This piece joins a servo's hollow rod to a printed plastic holder that carries a magnet. Datum: the rod's end face, x outward.

- Rod: 9 outside, M8 × 1.25 inside, 12 deep.
- With the rod fully in, the servo's 4 mm lead screw reaches up inside it to x = −3.8.
- Holder: bearing face at x = 8.5, 8.7 across; 4.98 hole on the rod's axis through 5.5 mm of plastic.
- A cone with a 9.4 bore slides over the rod and this joint.
- Push 116 N, acting 7.5 mm off the rod's axis; side pulls twist the joint with 0.1 N m.
- The holder must point the right way once tightened, and come off for repair.
- Make 60 a year.

Push off the axis bends the joint with 116 × 7.5 = 870 N mm, too much to trust to a plastic thread. I turn it from 6061-T6: stud, thread and shank in one chucking, then the spigot.

The shank is 9 mm across and 8.5 mm long, so it continues the rod and the cone slides over the seam. The M8 stud is 11 mm long, 1 mm short of the thread's end. A relief at its root lets the shoulder seat on the rod. A 4.5 mm bore, 8 mm deep, ends at x = −3 and clears the lead screw by 0.8 mm. The bored thread root sees about 50 MPa and the spigot up to 87 MPa in the valleys of its knurl, about 4.8 mm across, far below yield.

The 5 mm spigot is knurled and melted into the holder. Smooth, it would be only 0.02 mm over its hole, which is too little to hold against pull and twist. So it gets a diamond knurl, rolled up to 5.35 mm across, 0.37 mm over the hole; the first 1 mm stays plain, as the wheel can't reach into the shoulder. The program draws the knurl as a cylinder over its crests. The twist of 0.1 N m shears the plastic round it with 100 / (π × 5 × 4.3 × 2.5) = 0.6 MPa, a small part of what it bears. The spigot is 5.3 mm long, 0.2 mm short of coming through. Tightened and marked in its own rod first, it sets the holder's direction.

The part in FreeCAD (millimetres):

```python
"""Rod end. Its M8 stud is tightened against the rod; its knurled spigot is melted into the holder like an insert."""

import FreeCAD as App
import Part
from FreeCAD import Vector

SLIDE_PLAY = 0.2
LEAD_IN = 0.4
ROD_END = 147.8
ROD_D = 9
ROD_THREAD = 8
BODY_LENGTH = 160
BODY_END = BODY_LENGTH / 2
EYE_X = 72
SHOULDER_X = 25
RELEASE = 15.2
PLATE_THICKNESS = 4
PLATE_BACK = SHOULDER_X - PLATE_THICKNESS
ROD_BOSS = 1.5
SHANK_LENGTH = BODY_END + PLATE_BACK - ROD_BOSS - RELEASE - (ROD_END - EYE_X)
STUD_LENGTH, STUD_RELIEF_D, STUD_RELIEF = 11, 6.3, 2.5  # M8
STUD_BORE, STUD_BORE_DEPTH = 4.5, 8  # clears the tip of the lead screw
SPIGOT_D = 5  # as turned
KNURL_D, KNURL_START = 5.35, 1  # diamond knurl, rolled up from the spigot and drawn as a cylinder over its crests
SPIGOT_LENGTH = ROD_BOSS + PLATE_THICKNESS - SLIDE_PLAY

X = Vector(1, 0, 0)

steps = [(-STUD_LENGTH, -STUD_RELIEF, ROD_THREAD), (-STUD_RELIEF, 0, STUD_RELIEF_D), (0, SHANK_LENGTH, ROD_D),
         (SHANK_LENGTH, SHANK_LENGTH + KNURL_START, SPIGOT_D),
         (SHANK_LENGTH + KNURL_START, SHANK_LENGTH + SPIGOT_LENGTH, KNURL_D)]
cylinders = [Part.makeCylinder(d / 2, end - start, Vector(start, 0, 0), X) for start, end, d in steps]
tip = cylinders[0].multiFuse(cylinders[1:]).removeSplitter()
tip = tip.makeChamfer((ROD_THREAD - STUD_RELIEF_D) / 2, [min(tip.Edges, key=lambda e: e.CenterOfMass.x)])
tip = tip.makeChamfer(LEAD_IN, [max(tip.Edges, key=lambda e: e.CenterOfMass.x)])
tip = tip.cut(Part.makeCylinder(STUD_BORE / 2, STUD_BORE_DEPTH, Vector(-STUD_LENGTH, 0, 0), X))

result = tip
Part.show(result)
```
